All lines of a robot enter through a plate at the back of its base.

1. The base has an opening 104 mm high and 396 mm wide, with a flat face round it. Eight M6 threads lie 66 mm above and below its middle, at 70 and 212 mm to either side. A flat rubber gasket, 1 mm thick and squeezed to 0.8 mm, goes between.
2. It carries three heavy-duty connectors, each with a flange of 43 x 140 mm, a cutout of 35 x 108 mm and four M4 screws on 32 x 130 mm.
3. It carries a battery case with a 100 mm square flange, a 74 mm square body and four M4 screws on 88 x 88 mm.
4. It carries an air union M12 x 1, 16 mm across flats, and an M6 earth screw on the inside.
5. Fitters plug and unplug from outside; nuts behind the plate can't be reached.
6. Coolant mist, IP54. 1,000 a year.

The fittings have to share a 396 mm opening, so their flanges set the layout. Two connectors stand one above the other at one end, 54 mm apart, which leaves 11 mm between their flanges. The third lies in the middle and the battery case at the other end. The air union and the earth screw use the free corners beside the third connector.

Nuts can't be reached, so all fittings screw into the plate. At 4.76 mm it gives M12 x 1 nearly five turns. The M4 x 8 screws reach 4 mm into it through flanges of 4 mm, which is nearly six turns. The same thickness is too little to press the gasket evenly between screws about 141 mm apart. Squeezing solid rubber by a fifth takes about 1 MPa, or 26 N on each millimetre of a 26 mm rim, and that would bow the rim by about 0.5 mm, more than the 0.2 mm of squeeze. Midway between screws the gasket is hardly pressed, so it must be coated on both faces with oil-resistant sealing compound to keep the mist out.

The plate is 156 x 452 mm and overlaps the opening by 26 mm or more all round, with the M6 holes within that band. It is S235, laser-cut with all windows in one pass, then tapped and powder coated. For the coating all threads are plugged, and a 15 mm spot round the earth screw is masked on the inside, so that its washer bears on bare steel.

CAD program (CadQuery, mm):

```python
"""Connector panel. Seen from outside, x points up and y to the left from the opening's middle; z = 0 is the inner face, and z points outward."""

import cadquery as cq

CLEAR = {3: 3.4, 4: 4.5, 5: 5.5, 6: 6.6, 8: 9, 10: 11, 12: 13.5, 16: 17.5, 20: 24}


def four(u, v):
    return [(u, v), (-u, v), (-u, -v), (u, -v)]


PANEL_T = 4.76
PANEL_OUTLINE = (156, 452)
PANEL_SCREWS = four(66, 212) + four(66, 70)
INLETS = [(-27, 125), (27, 125), (0, -28)]  # power for J1 and J2, power for J3 to J6, and signal
INLET_CUTOUT, INLET_HOLES = (17.5, 54), four(16, 65)  # half sizes: the face of a size 24 B heavy-duty connector
INLET_SCREWS = [(u + a, v + b) for u, v in INLETS for a, b in INLET_HOLES]
BATTERY_V = -150
BATTERY_SCREWS = [(a, BATTERY_V + b) for a, b in four(44, 44)]
AIR_INLET = (40, 35)
PANEL_EARTH = (-40, 30)

a, b = INLET_CUTOUT
inlet_windows = (
    cq.Workplane("XY")
    .pushPoints(INLETS)
    .rect(2 * a, 2 * b)
    .extrude(PANEL_T)
    .edges("|Z")
    .fillet(2)
)
battery_window = (
    cq.Workplane("XY")
    .center(0, BATTERY_V)
    .rect(76, 76)
    .extrude(PANEL_T)
    .edges("|Z")
    .fillet(8)
)

result = (
    cq.Workplane("XY")
    .rect(*PANEL_OUTLINE)
    .extrude(PANEL_T)
    .edges("|Z")
    .fillet(8)
    .cut(inlet_windows)
    .cut(battery_window)
    .faces(">Z")
    .workplane(origin=(0, 0, PANEL_T))
    .pushPoints(PANEL_SCREWS)
    .hole(CLEAR[6])
    .pushPoints(INLET_SCREWS + BATTERY_SCREWS)
    .hole(4)
    .pushPoints([AIR_INLET])
    .hole(12)
    .pushPoints([PANEL_EARTH])
    .hole(6)
)
```
